A low driverless pallet vehicle hangs on three suspension pivots, one at each side and one in front. This part carries one side pivot's load inboard to the chassis.

Datum: x runs outboard from the side face of a lengthwise steel rib, 20 wide and 35 high; z runs up from the 10 mm steel floor plate on which both stand.

- Pivot block: foot 80 (along x) x 60, centred at x = 155, z = 27. It needs four M8 threads at 32 x 38 with 15 mm of grip, and two 8 mm pins 32 apart along x.
- The block pulls up on its four screws with 7.4 kN at most.
- Left and right blocks must lie in one plane, or the wheels don't run parallel.
- The floor plate has 6.6 mm locating holes at x = 20 and 85, on the part's centre line.
- Inboard of the lengthwise rib, a cross rib 60 wide and 30 high is welded on and runs to the other side's rib. Its centre line lies 5 mm behind this part's.
- Room: 100 wide, to x = 205; 35 high up to x = 24, where a plate crosses.
- Dry indoor use; 600 a year.

The job is a short cantilever: 7.4 kN x 155 mm = 1.15 kN m at the inner end. Flat bar of 60 x 30 in S355 has 9,000 mm³, so it sees 127 MPa without help from the floor plate. The width matches the block's foot, and 30 mm passes under the crossing plate.

The bar is sawn to 195 mm and welded to floor and rib. An 8 mm bevel along the top of its inner end gives the weld a groove to fill. The groove can't hold that end alone: the load stretches the bar's underside, where only the floor plate runs on. Mid-plate and mid-groove lie 31 mm apart, so each takes 1.15 kN m / 31 mm = 37 kN, which is 77 MPa in the 60 x 8 mm groove; the cross rib takes the push from there. The welds along the bar's sides to the floor plate thus matter as much as the one to the rib. Two 6.6 mm holes take pins that place it on the floor plate first.

Welding warps the chassis, so the block's seat is machined afterwards, on both sides in one clamping. From x = 110 outwards 3 mm comes off, down to z = 27. The M8 threads are 17 deep and the pin holes 12 deep; both stay blind.

The model, in build123d:

```python
"""Outer rib."""

from build123d import *

FLOOR_Z, PLATE = 30, 10
FLOOR_TOP = FLOOR_Z + PLATE
PIVOT_X = 310
RIB_WIDTH = 20
LONG_RIB_X = 145
CROSS_RIB_WIDTH = 60
CROSS_RIB_HEIGHT = 30
WELD_BEVEL = 8
OUTER_RIB_X, OUTER_RIB_WIDTH, OUTER_RIB_LENGTH = LONG_RIB_X + RIB_WIDTH / 2, CROSS_RIB_WIDTH, 195
BLOCK_SEAT_X, BLOCK_Z = 265, FLOOR_TOP + CROSS_RIB_HEIGHT - 3  # the faced end of an outer rib
OUTER_RIB_TOOLING = (20, 85)
TOOLING_HOLE = 6.6
BLOCK_BOLT_PITCH = (32, 38)
DOWEL_TIGHT = 7.98
DOWEL_DEPTH = 12
PITCH = {3: 0.5, 4: 0.7, 5: 0.8, 6: 1, 8: 1.25, 10: 1.5}
CORE = {3: 2.5, 4: 3.3, 5: 4.2, 6: 5, 8: 6.8, 10: 8.5}
UP = (Align.CENTER, Align.CENTER, Align.MIN)
CUT = Mode.SUBTRACT
SIDES = (-1, 1)


def grid_of(pitch, at=(0, 0)):
    return sorted({(at[0] + i * pitch[0] / 2, at[1] + j * pitch[1] / 2) for i in SIDES for j in SIDES})


def barrel(d, z0, z1, mode=Mode.ADD):
    with Locations((0, 0, z0)):
        Cylinder(d / 2, z1 - z0, align=UP, mode=mode)


def block(x0, x1, y0, y1, z0, z1, mode=Mode.ADD):
    with Locations((x0, y0, z0)):
        Box(x1 - x0, y1 - y0, z1 - z0, align=Align.MIN, mode=mode)


def holes(points, d, z0, z1):
    with Locations(*points):
        barrel(d, z0, z1, CUT)


def blind(d, depth):
    """A hole down from the current places, which ends in the drill's point."""
    barrel(d, -depth, 0, CUT)
    with Locations((0, 0, -depth)):
        Cone(0, d / 2, 0.3 * d, align=(Align.CENTER, Align.CENTER, Align.MAX), mode=CUT)


def tapped(d, depth):
    """A blind thread down from the current places, drilled three pitches deeper."""
    barrel(d, -depth, 0, CUT)
    barrel(CORE[d], -depth - 3 * PITCH[d], 0, CUT)


def dowel_holes(points, z):
    with Locations(*((x, y, z) for x, y in points)):
        blind(DOWEL_TIGHT, DOWEL_DEPTH)


BLOCK_BOLTS, BLOCK_DOWELS, BLOCK_THREAD = grid_of(BLOCK_BOLT_PITCH), grid_of((BLOCK_BOLT_PITCH[0], 0)), 17

with BuildPart() as p:
    half, seat, middle = OUTER_RIB_WIDTH / 2, BLOCK_Z - FLOOR_TOP, PIVOT_X - OUTER_RIB_X
    block(0, OUTER_RIB_LENGTH, -half, half, 0, CROSS_RIB_HEIGHT)
    chamfer(p.edges().filter_by(Axis.Y).group_by(Axis.Z)[-1].sort_by(Axis.X)[0], WELD_BEVEL)
    block(BLOCK_SEAT_X - OUTER_RIB_X, OUTER_RIB_LENGTH, -half, half, seat, CROSS_RIB_HEIGHT, CUT)
    with Locations(*((middle + x, y, seat) for x, y in BLOCK_BOLTS)):
        tapped(8, BLOCK_THREAD)
    dowel_holes([(middle + x, y) for x, y in BLOCK_DOWELS], seat)
    holes([(x, 0) for x in OUTER_RIB_TOOLING], TOOLING_HOLE, 0, CROSS_RIB_HEIGHT)

result = p.part
```
